In a cup-handling robot this piece joins a linear rail's block to the beam above it, and also takes the pull of the drive belt. With the centre of the block's top face as datum and y pointing backward, the block has M3 threads 4 mm deep on a 25 mm square, and the beam's underside lies 30.5 mm higher; a belt clamp meets the datum plane from below between y 25 and 39, with M3 threads at x ±12.5, y 29.7, and all six screws come down through the beam. The belt pulls along x with up to 120 N at y 35, lid pressing adds up to 100 N vertically, the area is splashed now and then, and one is needed for each of 200 robots a year.

Block, clamp and beam need two parallel faces 30.5 mm apart and six straight holes, so a solid block milled in two set-ups suits. Aluminium 6061 keeps the moving mass low, and anodising protects it from splashes.

The body is 40 mm wide and runs from 18 mm in front of the block's centre to 39 mm behind it, just far enough to back the clamp. Belt force then goes straight up into the same piece, with no bracket to flex.

The belt's offset twists the joint with 120 N × 35 mm = 4.2 N m. Shared by four screws 17.7 mm from the centre, that is 59 N each, or up to 83 N with the direct pull added, which their clamping friction takes. A 20 mm hole through the middle removes 26 g and still leaves 6 mm of metal to the screw holes.

CAD program (build123d, mm):

```python
"""Drive riser."""

from build123d import *

UP = (0, 0, 1)
RIGHT = (1, 0, 0)
AFT = (0, 1, 0)
BOTH = (-1, 1)
CLEAR = {3: 3.4, 4: 4.5, 5: 5.5, 6: 6.6, 8: 9}  # ISO 273 clearance holes
PITCH = {3: 0.5, 4: 0.7, 5: 0.8, 6: 1, 8: 1.25, 16: 2}
BLOCK_HOLES = 25
X_RAIL_YS = (220, 500)
X_BELT_Y = 545
ASIDE = 60
RISER_H, RISER_W, RISER_D = 30.5, 40, 36
PULLEY_D = 18.3
BELT_T = 1.3
BELT_OFF = (PULLEY_D + BELT_T) / 2
CLAMP_OFF = 5.5
X_CLAMP_SCREWS = [(ASIDE + s * BLOCK_HOLES / 2, X_BELT_Y - BELT_OFF - CLAMP_OFF) for s in BOTH]
FLAG_M = 8
FLAG_DEPTH = 16


def facing(at, way, x=None):
    """A place whose z points that way."""
    return Plane(origin=at, z_dir=way, x_dir=x or (AFT if abs(way[0]) > 0.9 or way[0] and not way[1] else RIGHT)).location


def square(pitch, at=(0, 0)):
    return [(at[0] + s * pitch / 2, at[1] + k * pitch / 2) for s in BOTH for k in BOTH]


def moved(points, by):
    return [(x + by[0], y + by[1]) for x, y in points]


def pierce(points, d):
    """Round holes in the sketch at hand."""
    with Locations(*points):
        Circle(d / 2, mode=Mode.SUBTRACT)


def patch(size, at=(0, 0), r=0, mode=Mode.ADD):
    """A rectangle, with round corners if r is given, in the sketch at hand."""
    with Locations(at):
        RectangleRounded(*size, r, mode=mode) if r else Rectangle(*size, mode=mode)


def span(x0, x1, y0, y1, r=0, mode=Mode.ADD):
    patch((x1 - x0, y1 - y0), ((x0 + x1) / 2, (y0 + y1) / 2), r, mode)


def drill(points, way, d, depth, blind=False):
    """Holes from these points in the part at hand; a blind one ends in the drill's point."""
    with Locations(*[facing(at, way) for at in points]):
        Cylinder(d / 2, depth, align=(Align.CENTER, Align.CENTER, Align.MIN), mode=Mode.SUBTRACT)
        if blind:
            core = d - PITCH[d] if blind == "tapped" else d
            with Locations((0, 0, depth)):
                Cone(core / 2, 0, 0.3 * core, align=(Align.CENTER, Align.CENTER, Align.MIN), mode=Mode.SUBTRACT)


reach = X_BELT_Y - X_RAIL_YS[1] - 6
more = moved(X_CLAMP_SCREWS, (-ASIDE, -X_RAIL_YS[1]))
flag = None

with BuildPart() as part:
    with BuildSketch():
        span(-RISER_W / 2, RISER_W / 2, -RISER_D / 2, reach, r=4)
        pierce(square(BLOCK_HOLES) + more, CLEAR[3])
        pierce([(0, 0)], 20)
    extrude(amount=RISER_H)
    if flag:
        drill([(*flag, 0)], UP, FLAG_M, FLAG_DEPTH, "tapped")

result = part.part
```
